We need the plate that joins a robot's beam guides to its crossing arm. Datum (mm): centre of the crossing, underside z 0, x along the arm.

Below, four guide blocks 60 x 120 at x ±112, y ±150, tops at z 8, with grease nipples at their outer ends. Above, four blocks 48 wide at x −135 and 130, y ±55, feet at z 20. Drives and brackets stand at z 25.

Dampers seat at x −180 and x 169, z 12; strike plates at y −215 and 295. In a crash the arm's head, 210 wide, comes back to x 206. A 68 mm pinion hangs through at (−14, 215) and a 40 mm oiling wheel at (0, 155); their drive has M8 at ±50, ±66 from the pinion. The second drive has M8 at x 63 and 153, y 231 and 252. An M12 switch stands at (68, 282).

M6 screws hold the chain bracket at x −112, y −183, −145 and −103, the transport tie at x −39 and 9, y −135, and the blocks that set the drives' mesh at x −90, y 205 and 225, and at x 98 and 118, y 276. The strike plates have M6 at x ±85, z 16. The lubricator has M5 at x 58 and 202, y −140; its line to the oiling wheel dips through the plate near (45, 0).

The arm and its load are 220 kg. Oily hall air; 300 a year.

The blocks need flat seats on both faces, square to each other, so I mill the plate from 25 mm ground 6061 tooling plate.

The lower seats are 8 mm deep and 60.2 wide, the upper ones 5 mm deep and 48.2 wide. Their shoulders locate the blocks. The lower seats begin at y ±84 and the upper ones end at ±79, so they never cross and the plate under a seat is at least 17 mm thick. The lower seats run out to the edges, which leaves a way to the grease nipples.

The front edge lies at x 215, but the head can come back to 206. A bay 220 mm wide, cut back to x 169, lets it in and seats the damper.

Pinion and oiling wheel share one opening of 80 x 122 mm. Block screws are counterbored from the opposite face, and drives and brackets screw into threads through the plate. The switch gets a plain 12.5 mm hole, so two nuts can set its gap.

The part in build123d (millimetres):

```python
"""Carriage."""

import math
from dataclasses import dataclass, field, replace
from itertools import product as every
from build123d import *

EX, EY, EZ = Vector(1, 0, 0), Vector(0, 1, 0), Vector(0, 0, 1)
SIDES = (-1, 1)
BUFFER_THREAD = (12, 14)
BEAM_TOP = 310
STRIP_T = 6
STOP_BUFFER_Z = 355
CAM_X = 68
CAM_H = 8
CAM_GAP = 2


@dataclass(frozen=True)
class Guide:
    size: int
    rail_w: float
    rail_h: float
    pitch: int
    rail_screw: tuple  # diameter, length, grip
    rail_hole: float  # as the rails are sold
    height: float
    block_w: float
    block_l: float
    body_l: float
    holes: tuple
    block_screw: int
    thread: float
    under: float


GUIDE_30 = Guide(30, 28, 26, 80, (8, 25, 14), 9, 42, 60, 120, 90, (40, 60), 8, 11, 6)  # long blocks
GUIDE_25 = Guide(25, 23, 22, 60, (6, 25, 13), 7, 36, 48, 86, 58, (35, 35), 6, 10, 5.5)
Z_RAIL_X = 112
X_RAIL_Y = 55
TEETH = 30
FELT_TEETH = 17
FEED = 200
TOOTH_PITCH = FEED / TEETH
PINION_R, FELT_R = (n * TOOTH_PITCH / (2 * math.pi) for n in (TEETH, FELT_TEETH))
RACK_W = 24
Z_RACK_X = 18
X_RACK_Y = 127
MESH = -63
PLATE_W = 124
PLATE_T = 16
PLATE_SCREWS = (50, 66)
STAND_X = (-103, 60)
STAND_SCREWS = ((-93, -72), 45)
SETTER, SETTER_GAP = (16, 36, 16), 6  # its screw sets the mesh and backs the unit up
WASHER_T = 1.6
OPENING = (-41, 39, 84, 38)  # round the pinions: across the rack, toward the felt, away from it
ARM_Y = 3745
CARRIAGE_X, CARRIAGE_Y, CARRIAGE_T = (-180, 215), (-215, 295), 25
HEAD_BAY = (169, 110)  # room for the head while its buffer gives
Z_SEAT_DEPTH, X_SEAT_DEPTH, Z_SEAT_Y = 8, 5, 84  # the Z seats run out to the edges, which leaves a way to the grease nipples
Z_BLOCK_Y, X_BLOCK_X = (-150, 150), (-135, 130)  # the Z blocks stand evenly about the arm, and share its load
Z_DRIVE_Y, X_DRIVE_X = 215, 108
SWITCH_D = 12
SWITCH_L = 75
Z_SWITCH_Y = 282
BRACKET_T, BRACKET_SCREWS, TIE_T = 5, (-183, -145, -103), 4
BUFFER_PLATE_T = 8
BUFFER_PLATE_SCREWS = (85, 11)
X_BUFFER_Z = 362
BUFFER_WASHER = (14, 58, 6)  # DIN 1052; backs each X buffer, whose base is wider than the carriage's edge
Y_DRIVE_Z = 764
STAGE_X = 300
Z_RAIL_Z = BEAM_TOP + STRIP_T
CARRIAGE_Z = Z_RAIL_Z + GUIDE_30.height - Z_SEAT_DEPTH
CARRIAGE_TOP = CARRIAGE_Z + CARRIAGE_T
X_RAIL_Z = CARRIAGE_TOP - X_SEAT_DEPTH + GUIDE_25.height
PITCH = {3: 0.5, 4: 0.7, 5: 0.8, 6: 1, 8: 1.25, 10: 1.5, 12: 1.75, 16: 2}
CLEARANCE = {3: 3.4, 4: 4.5, 5: 5.5, 6: 6.6, 8: 9, 10: 11, 12: 13.5}
COUNTERBORE = {4: 8, 5: 10, 6: 11, 8: 14, 10: 18, 12: 20}
CLINCH = {4: (5.4, 7.9, 2), 5: (6.4, 8.7, 2), 6: (8.7, 11, 4)}  # shank, body, height
CAP, BUTTON, HEX = "ISO4762", "ISO7380", "ISO4017"
SCREW_KINDS = {CAP: "Cap screw", BUTTON: "Button screw", HEX: "Hexagon bolt"}
HERE = Location()


def about(middle, half):
    return middle - half, middle + half


def facing(way, xs, ys, zs):
    """A place at each combination of the coordinates, with its z along way."""
    return [Plane(p, z_dir=way).location for p in every(*(v if isinstance(v, (tuple, list, range)) else [v] for v in (xs, ys, zs)))]


def track(origin, along, up):
    """A frame with its y along a rail, rack or chain and its z up from the seat."""
    return Plane(origin, x_dir=along.cross(up), z_dir=up).location


def within(frame, places):
    return [frame.inverse() * p for p in places]


def point(place):
    return [round(v, 3) for v in place.position]


def slab(xs, ys, zs, mode=Mode.ADD):
    with Locations((min(xs), min(ys), min(zs))):
        Box(*(abs(b - a) for a, b in (xs, ys, zs)), align=Align.MIN, mode=mode)


def rod(d, start, end, places=(HERE,), mode=Mode.ADD):
    with Locations(*[p * Pos(0, 0, (start + end) / 2) for p in places]):
        Cylinder(d / 2, abs(end - start), mode=mode)


def hole(d, start, end, places=(HERE,)):
    rod(d, start, end, places, Mode.SUBTRACT)


def outline(*corners):
    """A polygon through (u, v) or (u, v, corner radius)."""
    with BuildSketch() as sketch:
        Polygon(*[c[:2] for c in corners], align=None)
        for u, v, r in (c for c in corners if len(c) > 2):
            fillet(sketch.vertices().sort_by_distance((u, v, 0))[0], r)
    return sketch.sketch


def rounded(us, vs, r):
    return outline((us[0], vs[0], r), (us[1], vs[0], r), (us[1], vs[1], r), (us[0], vs[1], r))


def prism(sketch, plane, start, end, mode=Mode.ADD):
    """The sketch on that plane, extruded from start to end along its normal."""
    extrude(plane.offset(start) * sketch, end - start, dir=plane.z_dir, mode=mode)


@dataclass
class Bolts:
    """Screws of one size. Each place lies on the face of the tapped piece, with z toward the head."""

    d: int
    length: int
    grip: float
    at: list
    standard: str = CAP
    copies: list = field(default_factory=list)

    @property
    def name(self):
        return f"{SCREW_KINDS[self.standard]} M{self.d}x{self.length}"

    def on(self, *frames):
        return replace(self, at=[f * p for f in frames for p in self.at])

    def clear(self, frame=HERE, thick=None, start=0, play=0):
        """Clearance holes, counterbored where the piece is thicker than the grip."""
        places, thick = within(frame, self.at), thick or self.grip
        hole(CLEARANCE[self.d] + play, start, thick, places)
        if thick > self.grip:
            hole(COUNTERBORE[self.d], self.grip, thick, places)

    def tap(self, frame=HERE, through=None, start=0):
        """Tapped holes: through a wall, or blind with room for the tap."""
        places, pitch = within(frame, self.at), PITCH[self.d]
        depth = through or math.ceil(self.length - self.grip + 1.5 * pitch)
        hole(self.d, -start, -start - depth, places)
        if not through:
            hole(round(self.d - pitch, 1), -depth, -depth - math.ceil(2 * pitch), places)

    def clinch(self, frame, thick):
        """Holes for clinch nuts, in sheet that is too thin to tap."""
        hole(CLINCH[self.d][0], -thick, 0, within(frame, self.at))

    def threads(self, depth, frame=HERE):
        return [thread(self.d, p, -depth) for p in within(frame, self.at)]


def thread(d, place, length, male=False, pitch=None):
    return {"male": male, "d": d, "pitch": pitch or PITCH[d], "from": point(place), "to": point(place * Pos(0, 0, length))}


def block_holes(guide, way=EZ):
    return facing(way, about(0, guide.holes[0] / 2), about(0, guide.holes[1] / 2), guide.height)


def buffer_stud(*places, washer=0):
    d, length = BUFFER_THREAD
    return Bolts(d, length + washer, washer, list(places))


CARRIAGE = Pos(0, ARM_Y, CARRIAGE_Z)
Z_BLOCKS = [Pos(s * Z_RAIL_X, ARM_Y + y, Z_RAIL_Z) * Rot(0, 0, 180 * (y > 0)) for y in Z_BLOCK_Y for s in SIDES]
Z_BLOCK_BOLTS = Bolts(8, 16, 7, block_holes(GUIDE_30)).on(*Z_BLOCKS)
X_BLOCKS = [track((x, ARM_Y + s * X_RAIL_Y, X_RAIL_Z), -EX, -EZ) for x in X_BLOCK_X for s in SIDES]
X_BLOCK_BOLTS = Bolts(6, 20, 12, block_holes(GUIDE_25)).on(*X_BLOCKS)
BRACKET_BOLTS = Bolts(6, 16, BRACKET_T, facing(EZ, -Z_RAIL_X, [ARM_Y + y for y in BRACKET_SCREWS], CARRIAGE_TOP), BUTTON)
TIE = Pos(-15, ARM_Y - 135, CARRIAGE_TOP)  # the arm is strapped to it for transport
TIE_BOLTS = Bolts(6, 16, TIE_T, facing(EZ, about(0, 24), 0, 0), BUTTON)
OILER = Pos(130, ARM_Y - 140, CARRIAGE_TOP)
OILER_BOLTS = Bolts(5, 20, 8, facing(EZ, about(0, 72), 0, 0))
X_BUFFERS = buffer_stud(*facing(-EX, CARRIAGE_X[0], ARM_Y, X_BUFFER_Z), *facing(EX, HEAD_BAY[0], ARM_Y, X_BUFFER_Z), washer=BUFFER_WASHER[2])
BUFFER_PLATE_BOLTS = [
    Bolts(6, 20, BUFFER_PLATE_T, facing(EY * s, about(0, BUFFER_PLATE_SCREWS[0]), ARM_Y + y, STOP_BUFFER_Z + BUFFER_PLATE_SCREWS[1]), BUTTON)
    for y, s in zip(CARRIAGE_Y, SIDES)
]
Z_SWITCH = Pos(CAM_X, ARM_Y + Z_SWITCH_Y, BEAM_TOP + CAM_H + CAM_GAP)  # a switch's frame lies on its face, with z toward its lead
DRIVES = {
    "Z": Pos(Z_RACK_X - PINION_R, ARM_Y + Z_DRIVE_Y, Z_RAIL_Z + RACK_W / 2 - MESH),
    "X": track((X_DRIVE_X, ARM_Y + X_RACK_Y + PINION_R, X_RAIL_Z - RACK_W / 2 - MESH), EX, EZ),
    "Y": track((STAGE_X - RACK_W / 2 + MESH, ARM_Y, Y_DRIVE_Z), EZ, -EX),
}
FELT_SIDE = {"Z": -1, "X": 1, "Y": 1}
PLATE_BOLTS = Bolts(8, 35, WASHER_T + PLATE_T, facing(EZ, about(0, PLATE_SCREWS[0]), about(0, PLATE_SCREWS[1]), -PLATE_T))
STAND_H = DRIVES["X"].position.Z - CARRIAGE_TOP
STAND_BOLTS = Bolts(8, 100, WASHER_T + STAND_H, facing(EZ, STAND_SCREWS[0], about(0, STAND_SCREWS[1]), -STAND_H))
DRIVE_BOLTS = {axis: (STAND_BOLTS if axis == "X" else PLATE_BOLTS).on(frame) for axis, frame in DRIVES.items()}
SETTERS = {  # each frame lies on the edge that its screw pushes
    axis: frame * (Pos(STAND_X[0], 0, -STAND_H) if axis == "X" else Pos(-PLATE_W / 2, 0, -PLATE_T)) for axis, frame in DRIVES.items()
}
SETTER_BOLTS = Bolts(6, 30, SETTER[2], facing(EZ, -SETTER_GAP - SETTER[0] / 2, about(0, 10), 0))


def pinion_opening(axis, frame, thick):
    """Cuts the way for a drive unit's two pinions."""
    ys = sorted((FELT_SIDE[axis] * OPENING[2], -FELT_SIDE[axis] * OPENING[3]))
    prism(rounded(OPENING[:2], ys, 12), Plane(frame.inverse() * DRIVES[axis]), -PLATE_T - thick, -PLATE_T, Mode.SUBTRACT)


(x0, x1), (y0, y1) = CARRIAGE_X, CARRIAGE_Y
with BuildPart() as plate:
    prism(rounded(CARRIAGE_X, CARRIAGE_Y, 5), Plane.XY, 0, CARRIAGE_T)
    for s in SIDES:  # seats whose shoulders locate the blocks
        for ys in ((y0 - 20, -Z_SEAT_Y), (Z_SEAT_Y, y1 + 20)):
            prism(rounded(about(s * Z_RAIL_X, GUIDE_30.block_w / 2 + 0.1), ys, 9), Plane.XY, 0, Z_SEAT_DEPTH, Mode.SUBTRACT)
        slab((x0, x1), about(s * X_RAIL_Y, GUIDE_25.block_w / 2 + 0.1), (CARRIAGE_T - X_SEAT_DEPTH, CARRIAGE_T), Mode.SUBTRACT)
    prism(rounded((-90, 105), about(0, 20), 12), Plane.XY, 0, CARRIAGE_T, Mode.SUBTRACT)
    prism(rounded((HEAD_BAY[0], x1 + 20), about(0, HEAD_BAY[1]), 9), Plane.XY, 0, CARRIAGE_T, Mode.SUBTRACT)
    pinion_opening("Z", CARRIAGE, CARRIAGE_T)
    Z_BLOCK_BOLTS.clear(CARRIAGE, CARRIAGE_T - Z_SEAT_DEPTH)
    X_BLOCK_BOLTS.clear(CARRIAGE, CARRIAGE_T - X_SEAT_DEPTH)
    for bolts in (DRIVE_BOLTS["Z"], DRIVE_BOLTS["X"], BRACKET_BOLTS, TIE_BOLTS.on(TIE), OILER_BOLTS.on(OILER), SETTER_BOLTS.on(SETTERS["Z"], SETTERS["X"])):
        bolts.tap(CARRIAGE, CARRIAGE_T)
    for bolts in (X_BUFFERS, *BUFFER_PLATE_BOLTS):
        bolts.tap(CARRIAGE)
    hole(SWITCH_D + 0.5, 0, SWITCH_L, within(CARRIAGE, [Z_SWITCH]))

result = plate.part
```
